At the rear end of a hollow motor shaft, one small piece must close a slipping brake and carry the ring that tells the shaft's angle. Heights are from the end of the brake's sleeve, positive rearward.

- Shaft: external thread M25 × 0.75, ending at 3.1 mm.
- Sleeve: 27 mm outside, to be clamped endwise at height 0.
- Brake lining: 27.2 × 34.5 mm, dry, also at height 0; the piece backs its whole face against a 150 N spring.
- Magnetic ring: 20 × 34 × 1.3 mm, centred on the shaft, its rear face at 4.6 mm. A fixed sensor begins at 5.0 mm.
- A fixed brake block stands 26 mm from the axis.
- Speed 3,600 rpm; the brake slips at up to 1.9 Nm.
- It must come off for service.
- 1,200 a year.

Clamping a sleeve and backing a lining is a nut's work, so the piece is a round nut with an M25 × 0.75 thread, 3.3 mm thick. Its front face is flat: it stops on the sleeve and supports the lining at the same height, so the spring's force does not depend on how hard the nut is tightened.

The outside is 35.4 mm. After the 0.3 mm chamfer the face still measures 34.8 mm, more than the lining.

The rear face lies at 3.3 mm, 0.2 mm beyond the shaft's end, so the magnetic ring lies flat on the nut and clears the shaft. A thin rim round a 34.1 mm recess centres it, and epoxy holds it. The rim is 1 mm high and stays 0.3 mm below the ring's face, clear of the sensor.

Two radial holes of 1.5 mm take a pin spanner. I turn it from stainless 303, which cuts freely and will not rust under the dry lining and change its friction. Threadlocker holds it.

CAD program (FreeCAD, mm):

```python
"""Large motor hub. z runs rearward; the end of the brake's sleeve, height 0 in the brief, lies at z = 91.1."""

import FreeCAD as App
import Part
from FreeCAD import Vector

GLUE_GAP = 0.1
EDGE = 0.3

boss_z = 87  # motor boss
shaft_d = 25
ring = (20, 34)  # two-track nonius ring of 32 pole pairs

WASHER_GAP = 1.5
LIP_T = 2  # the housing's lip locates the rear bearing
RUN_GAP = 0.5
SLEEVE_FLANGE = 0.6
SHIM_T = 0.2
PRESSURE_T = 0.8
LINING_T = 0.5
RATCHET_T = 1.5
NUT_T, NUT_RIM, SPANNER_HOLE = 3.3, 0.7, (1.5, 3)
RING_T = 1.3

ball_floor_z = boss_z - LIP_T
shim_z = ball_floor_z + RUN_GAP + SLEEVE_FLANGE
pressure_z = shim_z + SHIM_T + WASHER_GAP
ratchet_z = pressure_z + PRESSURE_T + LINING_T
step_z = ratchet_z + RATCHET_T + LINING_T
motor_ring_z = step_z + NUT_T
motor_hub_d = ring[1] + 2 * NUT_RIM


def half_section(corners):
    """The face of a round piece from corners (diameter, z)."""
    points = [Vector(d / 2, 0, z) for d, z in corners]
    return Part.Face(Part.makePolygon(points + points[:1]))


def turned(corners):
    return half_section(corners).revolve(Vector(0, 0, 0), Vector(0, 0, 1), 360)


def motor_hub_section():
    """A nut that is tightened on the thrust sleeve: it backs the brake's upper lining, and its rim centres the motor's encoder ring."""
    outer, recess, rim = motor_hub_d, ring[1] + GLUE_GAP, motor_ring_z + RING_T - EDGE
    return [
        (shaft_d, step_z),
        (outer - 2 * EDGE, step_z),
        (outer, step_z + EDGE),
        (outer, rim),
        (recess, rim),
        (recess, motor_ring_z),
        (shaft_d, motor_ring_z),
    ]


def spanner_holes():
    d, depth = SPANNER_HOLE
    floor = motor_hub_d / 2 - depth
    z = step_z + NUT_T / 2
    return [
        Part.makeCylinder(d / 2, depth + 1, Vector(side * floor, 0, z), Vector(side, 0, 0))
        for side in (1, -1)
    ]


piece = turned(motor_hub_section())
for hole in spanner_holes():
    piece = piece.cut(hole)

result = piece
Part.show(result)
```
